- Holds the front of a polished 18 mm brass ball, on which a shower head swivels, and lets it slide smoothly without metal rubbing on metal.
- Sits in a nut with an 18.6 mm bore, against a shoulder 6.2 mm ahead of the ball's centre. The nut's opening there is 15.2 mm across.
- A 10 mm stem leaves the ball forwards and tilts 20° every way; the nut's opening stops it, and this piece must not.
- At assembly a 14.8 mm collar on the stem passes through.
- Thrust: 70 N, rising to 115 N when the nut is taken up. A knock on the tilted head pushes the ball sideways with about 0.8 kN. Slow movement by hand, greased with silicone.
- Damp, 5 to 70 °C.
- Yearly number: 20,000.

A slippery plastic that keeps its size when wet is what the sliding needs: acetal, injection moulded. The shape has no undercut, as the cup opens to one side and the bore runs straight through.

The 15.4 mm bore lets the collar pass. At full tilt the stem's side is 7.6 mm from the axis at the shoulder, just inside the bore's 7.7 mm, so the nut makes the stop.

The ring is 18.4 mm outside and 3 mm high, and so begins 3.2 mm ahead of the ball's centre. Its cup is cut to the ball's radius and touches between radii of 7.7 and 8.4 mm. That is 36 mm² seen along the axis, so 115 N presses with about 3.2 MPa, which is light for acetal.

A flat, 0.4 mm deep, on the outside takes the gate. Its scar then can't rub on the nut's bore and tip the ring. What the sideways knock does to the cup is to be tested.

The part in CadQuery (millimetres):

```python
"""Bearing ring."""

import cadquery as cq

BREAK = 0.3
BALL_D = 18
RING_D, RING_BORE, RING_H, RING_Z = 18.4, 15.4, 3, 3.2  # RING_Z: ahead of the ball's centre
GATE_FLAT = 0.4  # keeps the ring's gate scar off the nut's bore

ball = cq.Workplane("XY", origin=(0, 0, -RING_Z)).sphere(BALL_D / 2)
gate = cq.Workplane("XY", origin=(RING_D / 2 - GATE_FLAT, 0, 0)).box(
    RING_D, 2 * RING_D, 4 * RING_H, centered=(False, True, True)
)

ring = (
    cq.Workplane("XY")
    .circle(RING_D / 2)
    .extrude(RING_H)
    .faces(">Z")
    .edges()
    .chamfer(BREAK)
    .faces(">Z")
    .workplane()
    .hole(RING_BORE)
    .cut(ball)
    .cut(gate)
)

result = ring
```
